Three nested compression springs carry part of a robot arm's weight. This part holds them and swings with the arm. The datum is where its swing axis crosses the rod's axis; "front" is toward the arm.

- Springs, outside/inside diameter and where each rests in front of the datum: 260/216 mm at 356 mm, 204/168 at 352, 158/130 at 348. They must stay centred.
- They push forward with up to 23.4 kN.
- Rod guide: pressed into a 60 mm bore, 30 mm long, its collar against a face 370 mm in front.
- Swing pins: 40 mm, in flanged bushes 40 × 44 × 26 (flange 53 × 2). The pins' shoulders stand 175 mm to each side, and the ears that hold them are 360 mm apart.
- Rear cover: joint 150 mm behind the datum, eight M10 screws on a 324 mm circle.
- A 268 mm piston moves 222 mm inside, and air must pass.
- A crane lifts the filled unit.
- Thousands a year: 100 for arms with a weld probe, the rest for the same arm in other work.

The part is a long pot with bosses, steps and a flange, so it is sand-cast in ductile iron over a core and machined only where something fits.

The wall is 8 mm thick, from a radius of 138 to 146 mm. The springs load it with 23.4 kN / 7,140 mm² = 3.3 MPa, so strength does not set it. The outer spring has 8 mm of room all round.

The floor is cast in steps of 126, 164 and 212 mm diameter. Each fills the bore of one spring with 2 mm to spare all round and keeps it centred without machining.

Two tapered bosses carry the bushes in 44 mm seats. Each takes 11.7 kN, or about 12 MPa on the bush. Their faces lie at 172.5 mm, which leaves 0.5 mm between bush flange and pin shoulder.

The rear flange is 348 mm across and clears the ears by at least 6 mm a side. Eight 6.6 mm holes in the floor let the air through, and a boss on top has an M12 thread for a lifting eye.

CAD program (CadQuery, mm):

```python
"""Balancer housing."""

import cadquery as cq

STOCK = 3  # on machined faces of castings
LEAD = 0.5
CLEAR = {6: 6.6}  # ISO 273, medium


def spun(profile):
    """A body of revolution about the Y axis from corners (radius, level) or (radius, level, fillet)."""
    half = cq.Sketch().polygon([c[:2] for c in [*profile, profile[0]]])
    for r, y, round_ in (c for c in profile if len(c) == 3):
        half = half.reset().vertices(cq.selectors.NearestToPointSelector((r, y, 0))).fillet(round_)
    return cq.Workplane("XY").placeSketch(half.reset()).revolve(360, (0, 0, 0), (0, 1, 0))


CRADLE = 180
TRUNNION_GAP = 5
POT_NOSE, POT_FLOOR, POT_MOUTH, POT_R, POT_FLANGE = -370, -356, 150, 146, 174
PISTON = [(126, 8), (164, 4), (212, 4)]  # steps (diameter, length) that the hub follows
BUSH, BUSH_FLANGE = (40, 44, 26), (53, 2)  # ISO 3547, lined with PTFE: it runs dry, and has its bore once it is pressed in
TRUNNION_FACE, POT_HUB = CRADLE - TRUNNION_GAP - BUSH_FLANGE[1] - 0.5, POT_FLOOR + 16
GUIDE_SEAT = 60
POT_EYE, POT_EYE_TOP = (0, -110), 160  # for a lifting eye


def balancer_housing_casting():
    pot = spun([
        (0, POT_NOSE - STOCK), (62, POT_NOSE - STOCK),
        (POT_R, POT_FLOOR - 11, 18), (POT_R, POT_MOUTH - 26, 8),
        (POT_FLANGE, POT_MOUTH - 24, 4), (POT_FLANGE, POT_MOUTH + STOCK), (0, POT_MOUTH + STOCK),
    ])

    end = TRUNNION_FACE + STOCK
    trunnions = (
        cq.Workplane("XY")
        .polyline([(-end, 0), (end, 0), (end, 38), (0, 52), (-end, 38)])
        .close()
        .revolve(360, (0, 0, 0), (1, 0, 0))
    )
    eye = (
        cq.Workplane("XZ", origin=(*POT_EYE, 0))
        .polyline([(0, POT_R - 6), (20, POT_R - 6), (17, POT_EYE_TOP), (0, POT_EYE_TOP)])
        .close()
        .revolve(360, (0, 0, 0), (0, 1, 0))
        .faces(">Z").edges().fillet(2)
    )

    seats, level = [], POT_HUB
    for d, length in PISTON:
        seats += [(d / 2 - 1, level), (d / 2, level - length)]
        level -= length
    cavity = spun([
        (0, -410), (GUIDE_SEAT / 2 - STOCK, -410), (GUIDE_SEAT / 2 - STOCK, POT_HUB),
        *seats,
        (POT_R - 8, POT_FLOOR, 6), (POT_R - 8, 160), (0, 160),
    ])
    return pot.union(trunnions).union(eye).cut(cavity)


# mouth
mouth = cq.Workplane("XZ", origin=(0, POT_MOUTH, 0)).circle(POT_FLANGE + 3).extrude(-2 * STOCK)

# nose and rod guide seat
guide_r = GUIDE_SEAT / 2
nose = spun([
    (0, POT_NOSE - 2 * STOCK), (41, POT_NOSE - 2 * STOCK), (41, POT_NOSE),
    (guide_r + LEAD, POT_NOSE), (guide_r, POT_NOSE + LEAD),
    (guide_r, POT_HUB + 1), (0, POT_HUB + 1),
])

# trunnion face and bush seat
bush_r, bush_floor = BUSH[1] / 2, TRUNNION_FACE - (BUSH[2] - 1)
trunnion = (
    cq.Workplane("XY")
    .polyline([
        (bush_floor, 0), (TRUNNION_FACE + 2 * STOCK, 0), (TRUNNION_FACE + 2 * STOCK, 42), (TRUNNION_FACE, 42),
        (TRUNNION_FACE, bush_r + LEAD), (TRUNNION_FACE - LEAD, bush_r), (bush_floor, bush_r),
    ])
    .close()
    .revolve(360, (0, 0, 0), (1, 0, 0))
)

# cover screws, M10 through the flange
cover_screws = (
    cq.Workplane("XZ", origin=(0, POT_MOUTH, 0))
    .polarArray(324 / 2, 22.5, 360, 8)
    .circle(10 / 2)
    .extrude(29)
)

# vent holes
vents = (
    cq.Workplane("XZ", origin=(0, POT_HUB, 0))
    .polarArray(108 / 2, 0, 360, 8)
    .circle(CLEAR[6] / 2)
    .extrude(36)
)

# lifting thread, M12 through the wall
lifting_thread = cq.Workplane("XY", origin=(*POT_EYE, POT_EYE_TOP)).circle(12 / 2).extrude(-26)

result = (
    balancer_housing_casting()
    .cut(mouth)
    .cut(nose)
    .cut(trunnion)
    .cut(trunnion.mirror("YZ"))
    .cut(cover_screws)
    .cut(vents)
    .cut(lifting_thread)
)
```
